In a gas generator rotor, a central bolt draws the turbine shaft and its two wheels against the compressor shaft. Positions are measured from the nut's seat on the rear wheel.

- The compressor shaft ends 332 mm ahead of the seat, with a thread M16 × 2, 28 mm deep.
- The nut is an all-metal lock nut M16, 14.8 mm high. A fixed plate stands 21 mm behind its seat.
- The wheels' bores are 16.2 mm over the last 63 mm; the turbine shaft ahead of them is hollow and gives no support.
- Gas pulls the turbine aft with at most 0.73 × π × 88² = 17.8 kN. Splines carry the torque.
- The rotor turns at 26,300 rpm. The turbine shaft is of 34CrNiMo6 and warms with the bolt.
- 24 are needed each year.

The bolt must stay tight while hot and must not whirl in its long hollow shaft. I make it of heat-treated 34CrNiMo6, the steel of the shaft that it clamps, so both grow alike over most of the length. It is ground bar with a 26 mm thread at each end.

In the thread the gas load gives 17,800 / 157 = 113 MPa. The joint stays shut only if the bolt is tightened well beyond that load, so I ask for 40 kN, which leaves at least 22 kN between the faces. That is 40,000 / 157 = 255 MPa, where the steel yields at 900 MPa or more when cold. It takes about 0.2 × 40 × 16 = 128 N·m at the nut, on top of the torque that the lock nut needs to run.

I leave the shank at the full 16 mm and don't waist it. Held at both ends over 332 mm, it first whirls near 22.4 / 0.332² × 5,110 × 0.004 = 4,150 rad/s, or 39,700 rpm. Tension raises this further, while a waist would lower it.

The bolt is 373 mm long. It enters the compressor shaft by 24 mm and stands 17 mm behind the seat. That takes the nut with 2.2 mm to spare, and leaves 4 mm of air before the plate.

A plain stud offers nothing to hold it by while the lock nut runs on. The nut can drag it round and screw it 2 mm deeper, until the front thread's 26 mm are used up. It then stands only 15 mm behind the seat, and 1.5 mm of that is chamfer, which leaves 13.5 mm of full thread for a nut of 14.8 mm. So the bolt's rear end has a hexagon socket, 6 mm across flats and 6 mm deep, for a key that holds it at 17 mm.

The model, in CadQuery:

```python
"""Tie bolt. A stud that draws turbine, thrust bearing and compressor shaft together; x from the seat of its nut."""

import cadquery as cq

X_COMPRESSOR = 340
X_DIFFUSER = 630
X_TURBINE = 995
THRUST_BALL = (35, 72, 17)
CASING_LENGTH = X_DIFFUSER - X_COMPRESSOR
THRUST_X = 50
WHEELS = {1: (29, 88, 112, 48, 19, 49), 2: (69, 86, 120, 44, 49, 79), 3: (134, 84, 135, 40, 121, 139)}
TIE_D, TIE_THREAD, TIE_END = 16, 26, 17
KEY_FLATS, KEY_DEPTH = 6, 6  # socket for the key that holds the bolt while its nut runs on

SHAFT_THRUST = CASING_LENGTH + THRUST_X
SHAFT_END = SHAFT_THRUST + THRUST_BALL[2] + 45
TIE_LENGTH = X_TURBINE + WHEELS[2][5] - (X_COMPRESSOR + SHAFT_END - TIE_THREAD + 2)

result = (
    cq.Workplane("YZ", origin=(-TIE_LENGTH, 0, 0))
    .circle(TIE_D / 2)
    .extrude(TIE_LENGTH + TIE_END)
    .faces("<X or >X")
    .edges()
    .chamfer(1.5)
    .faces(">X")
    .workplane()
    .polygon(6, KEY_FLATS * 2 / 3 ** 0.5)  # by its width across corners
    .cutBlind(-KEY_DEPTH)
)
```
